- On top of a box beam 1,028 mm long, this piece ties an upright rail and three spray manifolds to the beam's bulkheads.
- Datum: the rail's rear face, the beam's middle, and the bulkheads' shelf.
- Bulkheads: 20 mm thick, at ±194 and ±504 mm, each with M8 threads 13 and 48 mm behind the datum and an 8 mm dowel between them that stands 8 mm proud.
- The beam's rear wall starts 62 mm behind the datum.
- Manifolds: undersides 15 mm above the shelf, at −350, 110 and 390 mm. Each has two M8 screws from above, 36 mm apart and 13 mm behind the datum.
- The rail is 12 mm thick and stands against the front edge, its lower edge level with the shelf.
- Each manifold carries a lance of up to 12 kg, centred 0.55 m ahead, at up to 2 g.
- Six needed yearly.

A lance tips its manifold forward about the rail with up to 12 × 9.81 × 2 × 0.55 = 129 N m. The screws stand only 13 mm behind that edge, so each of the two could see 129 / 0.013 / 2 = 5.0 kN. Threads through the full 15 mm of 6061 take that.

I make it one plate, 1,028 × 61.5 × 15 mm, so a single piece lines up all three manifolds. It is milled from plate, then stood on edge for the rail's holes. The room between rail and rear wall is 62 mm, and the pins fix the plate's place, so at the full width a small error would make it foul the wall. Its rear edge therefore stays 0.5 mm clear.

Eight M8 screws hold it to the bulkheads. Their heads sink 8.5 mm, below the surface, so nothing stands up beside the manifolds. Dowel holes 9 mm deep in the underside take the bulkheads' pins. Four round 8 mm holes would leave next to no play on pins in four separate bulkheads, 1,008 mm from first to last, and the plate would jam on them. So only the hole at −504 mm is round and 8 mm, and places the plate. The one at 504 mm is a slot 10 mm long and 8.04 mm wide, lengthwise along the beam, which only squares it, and the middle two are 9 mm, 0.5 mm clear of their pins all round. The front edge has six M6 threads for the rail and two 6 mm dowel seats, 860 mm apart, so a small error at either one hardly turns the rail.

CAD program (build123d, mm):

```python
"""Rail foot. The origin is the middle of the beam's lower front edge, x forward and z up; the brief's datum lies at x = -138, y = 0, z = 211."""

from collections import namedtuple
from functools import cache
from build123d import *

BACK = (-1, 0, 0)
UP = (0, 0, 1)
DOWN = (0, 0, -1)
BOTH = (-1, 1)
ON_FACE = (Align.CENTER, Align.CENTER, Align.MIN)
G18, G14, G38, G12 = 9.728, 13.157, 16.662, 20.955  # ISO 228 pipe threads G1/8, G1/4, G3/8, G1/2
PITCH = {3: 0.5, 4: 0.7, 5: 0.8, 6: 1, 8: 1.25, 10: 1.5, 12: 1.75, 16: 2, G18: 0.907, G14: 1.337, G38: 1.337, G12: 1.814}
CLEARANCE = {3: 3.4, 4: 4.5, 5: 5.5, 6: 6.6, 8: 9, 10: 11, 12: 13.5}
COUNTERBORE = {5: 9.5, 6: 11, 8: 14.5, 10: 18, 12: 22}
LEAD_IN, EDGE_BREAK = 0.5, 0.3
Bore = namedtuple("Bore", "at way kind d depth through pitch sink")  # way: into the metal; sink: (diameter, depth) of a counterbore


def drilled(at, way, d, depth, through=True, sink=None):
    return Bore(at, way, "drill", d, depth, through, 0, sink)


def clear(at, way, screw, depth, sunk=0):
    return drilled(at, way, CLEARANCE[screw], depth, sink=(COUNTERBORE[screw], sunk) if sunk else None)


def tapped(at, way, d, depth, through=False, pitch=None):
    return Bore(at, way, "tap", d, depth, through, pitch or PITCH[d], None)


def reamed(at, way, d, depth, through=False):
    return Bore(at, way, "ream", d, depth, through, 0, None)


def mouth_d(hole):
    return hole.sink[0] if hole.sink else hole.d


def pilot(hole):
    """Diameter and full depth of the drill that starts a hole."""
    if hole.kind == "drill":
        return hole.d, hole.depth
    d = hole.d - (hole.pitch or 0.2)
    return round(d, 1) if d < 13 else round(d * 4) / 4, hole.depth + (0 if hole.through else 3 * hole.pitch or 1.5)


BEAM_HALF, BEAM_DEPTH, BEAM_HEIGHT = 514, 215, 226
REAR_T = 15
REAR_INSIDE = REAR_T - BEAM_DEPTH
BULKHEAD_Y = (-504, -194, 194, 504)
RAIL_FACE = -126
RAIL_T = 12
FOOT_T = 15
REAR_GAP = 0.5  # keeps the rear edge off the beam's rear wall, as the bulkheads' dowels fix the plate's place
RAIL_BACK, FOOT_UNDER = RAIL_FACE - RAIL_T, BEAM_HEIGHT - FOOT_T
DOWEL_SEAT, DOWEL_ROOM = 12, 9  # how deep the rail's dowels are pressed in, and the depth of the holes and the slot that take the bulkheads' dowels
SLOT_ROOM = (2, 0.04)  # the near dowel places the plate, and the far one, in a slot so much longer and wider, only squares it
LANCE_Y = (-350, 110, 390)
HEAD_X = 576
PRESS = 0.03  # the seats of the rail's dowels are reamed this much under size
MANIFOLD_FACE = RAIL_BACK - HEAD_X
FOOT_SCREWS_X = (-151, -186)
RAIL_SCREWS = [(y, FOOT_UNDER + FOOT_T / 2) for y in (-470, -290, -100, 50, 260, 470)]
FOOT_DOWEL_X = sum(FOOT_SCREWS_X) / 2
RAIL_DOWELS = [(s * 430, FOOT_UNDER + FOOT_T / 2) for s in BOTH]  # the rail has a slot for the far one
MANIFOLD_SCREWS = [(MANIFOLD_FACE - 13, s * 18) for s in BOTH]
FOOT_TO_BULKHEADS = [clear((x, y, BEAM_HEIGHT), DOWN, 8, FOOT_T, 8.5) for y in BULKHEAD_Y for x in FOOT_SCREWS_X]
RAIL_DOWEL_SEATS = [reamed((RAIL_BACK, y, z), BACK, 6 - PRESS, DOWEL_SEAT) for y, z in RAIL_DOWELS]
FOOT_HOLES = [*FOOT_TO_BULKHEADS, *RAIL_DOWEL_SEATS, reamed((FOOT_DOWEL_X, BULKHEAD_Y[0], FOOT_UNDER), UP, 8, DOWEL_ROOM),
              *[drilled((FOOT_DOWEL_X, y, FOOT_UNDER), UP, 9, DOWEL_ROOM, False) for y in BULKHEAD_Y[1:3]],  # clear of the middle dowels
              *[tapped((HEAD_X + x, lance + y, BEAM_HEIGHT), DOWN, 8, FOOT_T, True) for lance in LANCE_Y for x, y in MANIFOLD_SCREWS],
              *[tapped((RAIL_BACK, y, z), BACK, 6, 15) for y, z in RAIL_SCREWS]]


@cache
def hole_shape(hole):
    """What a hole takes out, along +z from its mouth; a blind one ends in the drill's point."""
    d, depth = pilot(hole)
    r, lead = hole.d / 2, LEAD_IN * (hole.kind == "ream")
    mouth = [(hole.sink[0] / 2, 0), (hole.sink[0] / 2, hole.sink[1]), (r, hole.sink[1])] if hole.sink else [(r + lead, 0), (r, lead)]
    floor = [(0, depth)] if hole.through else [(d / 2, hole.depth), (d / 2, depth), (0, depth + 0.3 * d)]
    with BuildPart() as shape:
        revolve(half_section(list(dict.fromkeys([(0, 0), *mouth, (r, hole.depth), *floor]))), Axis.Z)
    return shape.part


def cut_holes(holes):
    kinds = {}
    for hole in holes:
        kinds.setdefault(hole._replace(at=None, way=None), []).append(Plane(hole.at, z_dir=hole.way))
    for kind, mouths in kinds.items():
        shape = hole_shape(kind)
        with Locations(*mouths):
            add(shape, mode=Mode.SUBTRACT)


def break_mouths(holes):
    """Chamfers the mouths of holes that lie open."""
    for hole in holes:
        with Locations(Plane(hole.at, z_dir=hole.way)):
            Cone(mouth_d(hole) / 2 + EDGE_BREAK, mouth_d(hole) / 2 - EDGE_BREAK, 2 * EDGE_BREAK, align=ON_FACE, mode=Mode.SUBTRACT)


def outline(corners, plane=Plane.XY):
    """A sketch through corners (u, v), or (u, v, radius) where the corner is rounded."""
    points = [c[:2] for c in corners]
    if sum(a[0] * b[1] - a[1] * b[0] for a, b in zip(points, points[1:] + points[:1])) < 0:
        points.reverse()
    with BuildSketch(plane) as sketch:
        Polygon(*points, align=None)
        for corner in corners:
            if len(corner) == 3 and corner[2]:
                fillet(sketch.vertices().sort_by_distance((*corner[:2], 0))[0], corner[2])
    return sketch.sketch


def oblong(u0, u1, v0, v1, radius=0, plane=Plane.XY):
    return outline([(u0, v0, radius), (u1, v0, radius), (u1, v1, radius), (u0, v1, radius)], plane)


def half_section(points):
    """The section of a round piece, as radius and height."""
    return outline(points, Plane.XZ)


def far_dowel_slot():
    """In the underside, lengthwise along the beam."""
    with BuildSketch(Plane.XY.offset(FOOT_UNDER)) as slot:
        with Locations((FOOT_DOWEL_X, BULKHEAD_Y[3])):
            SlotOverall(8 + SLOT_ROOM[0], 8 + SLOT_ROOM[1], rotation=90)
    return slot.sketch


with BuildPart() as foot:
    extrude(oblong(REAR_INSIDE + REAR_GAP, RAIL_BACK, -BEAM_HALF, BEAM_HALF, 0, Plane.XY.offset(FOOT_UNDER)), amount=FOOT_T)
    chamfer(foot.edges().group_by(Axis.Z)[-1], EDGE_BREAK)
    extrude(far_dowel_slot(), amount=DOWEL_ROOM, dir=UP, mode=Mode.SUBTRACT)
    chamfer(foot.faces().sort_by(Axis.Z)[0].inner_wires()[0].edges(), LEAD_IN)  # the slot is still the underside's only opening
    cut_holes(FOOT_HOLES)
    break_mouths(FOOT_TO_BULKHEADS)

result = foot.part
```
